This contact touches the plus end of a stack of two LR44 button cells in a toy and joins it to a 32 AWG lead, 0.6 mm over its insulation. In the bay's end wall the contact has a channel 4.3 mm wide and 0.35 mm deep, whose floor at the height of the cells' axis is the datum, and the cells' face lies 0.6 mm from it; it is put in from above through the bay's roof, whose top is 7.15 mm above the axis and carries a moulded seat, 6.7 mm wide inside and 3 mm high, for the contact's head. A spring at the far end presses the stack on it with 1 to 2.6 N, the current reaches 130 mA, and 400,000 a year go into indoor toys that get dropped.

The spring sits at the other end of the stack, so this contact only has to stay put and conduct. It is a flat stamping in brass C260, 0.15 mm thick and nickel-plated, since bare brass tarnishes and the pressure is low.

A strip 4 mm wide lies in the channel, below its edges, and reaches 2.5 mm past the cells' axis. Only a dimple stands out, 0.45 mm high and 1.6 mm across at its top, which brings it exactly to the cells' face and puts all the pressure on one small spot.

Above the roof the strip widens to wings that rest on it and set the height. Their barbs hold the contact in the 6.7 mm seat without screw or glue. They are 7.0 mm across and bite 0.15 mm a side; at 6.8 mm they would bite only 0.05 mm, which the tolerance of the moulded seat can use up. A tab 1.8 mm wide rises above the seat, with a 0.8 mm hole for the lead. It is soldered before the contact is pressed in, away from the plastic.

CAD program (FreeCAD, mm):

```python
"""Plus contact, drawn lying on its back: y is up in the toy, z points to the cells, and the origin is the datum on the channel's floor."""

import FreeCAD as App
import Part
from FreeCAD import Vector

WALL = 1.2
LEAD_IN = 0.3
FLOOR_Z = 6.1
CELL_Z = FLOOR_Z + 5.85
CONTACT_T = 0.15
CONTACT_W = 4
PLATE_DROP = 2.5
WING_HALF = 3.5  # over the barbs, which bite 0.15 a side in the 6.7 seat
WING_H = 3
BARB = 0.35
TAB_W, TAB_L, TAB_HOLE_D = 1.8, 3, 0.8
DIMPLE_D = 1.6
DIMPLE_H = 0.45
BAY_ROOF = 17.9
BAY_TOP = BAY_ROOF + WALL
WING_Y = BAY_TOP - CELL_Z
TAB_END = WING_Y + WING_H + TAB_L
TAB_HOLE_Y = TAB_END - TAB_W / 2


def contact_outline(foot):
    """A strip, barbed wings that stand on the bay's roof, and a tab to which the lead is soldered before the contact is pressed in."""
    edge, barb_y = WING_HALF - BARB, WING_Y + WING_H / 2
    right = [(CONTACT_W / 2, foot), (CONTACT_W / 2, WING_Y), (edge, WING_Y), (WING_HALF, barb_y - LEAD_IN), (WING_HALF, barb_y), (edge, barb_y),
             (edge, WING_Y + WING_H), (TAB_W / 2, WING_Y + WING_H), (TAB_W / 2, TAB_END)]
    return right + [(-x, y) for x, y in right[::-1]]


def contact_plate(foot):
    points = [Vector(x, y, 0) for x, y in contact_outline(foot)]
    outline = Part.makePolygon(points + points[:1])
    plate = Part.Face(outline).extrude(Vector(0, 0, CONTACT_T))
    hole = Part.makeCylinder(TAB_HOLE_D / 2, CONTACT_T + 2, Vector(0, TAB_HOLE_Y, -1))
    return plate.cut(hole)


dimple = Part.makeCone(DIMPLE_D / 2 + DIMPLE_H, DIMPLE_D / 2, DIMPLE_H)
contact = contact_plate(-PLATE_DROP)
contact = contact.fuse(dimple.translated(Vector(0, 0, CONTACT_T)))
contact = contact.cut(dimple)

result = contact.removeSplitter()
Part.show(result)
```
